- Holds a touch display in a console's head and passes every push on it to a steel bracket behind.
- Datum: the centre of the face's front surface; x across, y up along the face, depth straight back.
- Display: its mounting ears end 18 mm deep, with M4 fixings at x ±108, y ±42. Its plug and cable leave from the middle of its back and need room.
- Bracket: a plate 128 wide whose front face is 124 deep, with 4.5 mm holes at x ±56, y 4 and 34, reached only from behind.
- Two M4 screw tips stand 5 mm out of that plate at x ±30, y 19.
- The head's plastic shell starts 30 mm deep, and its rim stands 6 mm inside the bezel round the face.
- Under the plate the bracket folds forward into a shelf 80 wide. The plate is flat only above y −10.
- Loads: 20 N touches in use, and a 100 N shove anywhere on the face.
- Made 300 times a year.

The display and the bracket are 106 mm apart, and the cable needs the space between. A hat section in 2 mm steel bridges it with four bends and leaves the middle open.

The brims reach x ±117 and are 104 mm high, to take the display's screws. The walls stand at ±68. They taper to a crown from y −8 to 46, which stays above the bracket's bend.

The face reaches x ±131, past the screws at ±108. A shove of 100 N on its side edge puts 100 × 239 / 216 = 111 N on the near wall, whose narrow part sees 111 × 41 / 36 = 126 MPa. DC01 bears that, as it yields at 140 MPa or more. A touch of 20 N, all on one wall, gives 23 MPa.

The bracket's screws come from behind, and nobody can hold a nut inside a closed head. So the crown has four 5.4 mm holes for clinch nuts. Two 4.5 mm holes at x ±30 slip over the screw tips and line the face up. Its weight lies some 90 mm in front of the tips, so they can't hold it alone: the bezel rests on the shell's rim, and a hand stays on the face until its own four screws are in.

The brims are bent first, then the walls.

The model, in build123d:

```python
"""Display carrier. A hat section: its brims lie on the display, its crown on the head bracket.

z = 0 is the face's front surface and z points out of it, so depths are negative z."""

from build123d import *

WALL = 3  # of the head's plastic shell, after vacuum forming
HEM_R = 226
HEAD_DEPTH = 130
HEAD_SCREWS = [(x, y) for x in (-56, 56) for y in (4, 34)]
HEAD_PILOTS = [(x, 19) for x in (-30, 30)]  # two screws that hold the head's shell to the bracket: their tips line the face up
SHEET, BEND_R = 2, 2
HEAD_BRACKET_T = 3
CARRIER_T, CARRIER_X, CARRIER_SPAN, CARRIER_EAR_H = SHEET, 68, (-8, 46), 104
DISPLAY_BACK = 17
DISPLAY_EAR_T = 1
DISPLAY_SCREWS = [(x, y) for x in (-108, 108) for y in (-42, 42)]
CLEAR = {3: 3.4, 4: 4.5, 5: 5.5, 6: 6.6, 8: 9}
CLINCH_HOLE = 5.4


def folded(plane, corners, width, thickness=SHEET, radius=BEND_R):
    """A strip bent along the corners of its middle line, which lie in plane."""
    with BuildPart() as strip:
        with BuildLine(plane) as middle:
            FilletPolyline(*corners, radius=radius + thickness / 2)
        start, heading = (plane.from_local_coords(corner) for corner in corners[:2])
        with BuildSketch(Plane(start, plane.z_dir, heading - start)):
            Rectangle(width, thickness)
        sweep(path=middle.wire())
    return strip.part


HEAD_FLOOR = HEAD_DEPTH - WALL  # inside of the head's flat back
CARRIER_FRONT, CARRIER_BACK = DISPLAY_BACK + DISPLAY_EAR_T, HEAD_FLOOR - HEAD_BRACKET_T

brim, crown, x, tip = -CARRIER_FRONT - CARRIER_T / 2, -CARRIER_BACK + CARRIER_T / 2, CARRIER_X - CARRIER_T / 2, DISPLAY_SCREWS[-1][0] + 9
with BuildPart() as carrier:
    add(folded(Plane.XZ, [(-tip, brim), (-x, brim), (-x, crown), (x, crown), (x, brim), (tip, brim)], CARRIER_EAR_H, CARRIER_T))
    with BuildSketch(Plane.YZ):
        ear, (low, high) = CARRIER_EAR_H / 2, CARRIER_SPAN
        Polygon((-ear - 1, 0), (-ear - 1, brim - 8), (-ear, brim - 8), (low, brim - 40), (low, crown - 5), (high, crown - 5), (high, brim - 40),
                (ear, brim - 8), (ear + 1, brim - 8), (ear + 1, 0), align=None)
    extrude(amount=HEM_R, both=True, mode=Mode.INTERSECT)
    with Locations(*[(x, y, brim) for x, y in DISPLAY_SCREWS]):
        Hole(CLEAR[4] / 2, CARRIER_T)
    with Locations(*[(x, y, crown) for x, y in HEAD_SCREWS]):
        Hole(CLINCH_HOLE / 2, CARRIER_T)
    with Locations(*[(x, y, crown) for x, y in HEAD_PILOTS]):
        Hole(CLEAR[4] / 2, CARRIER_T)

result = carrier.part
```
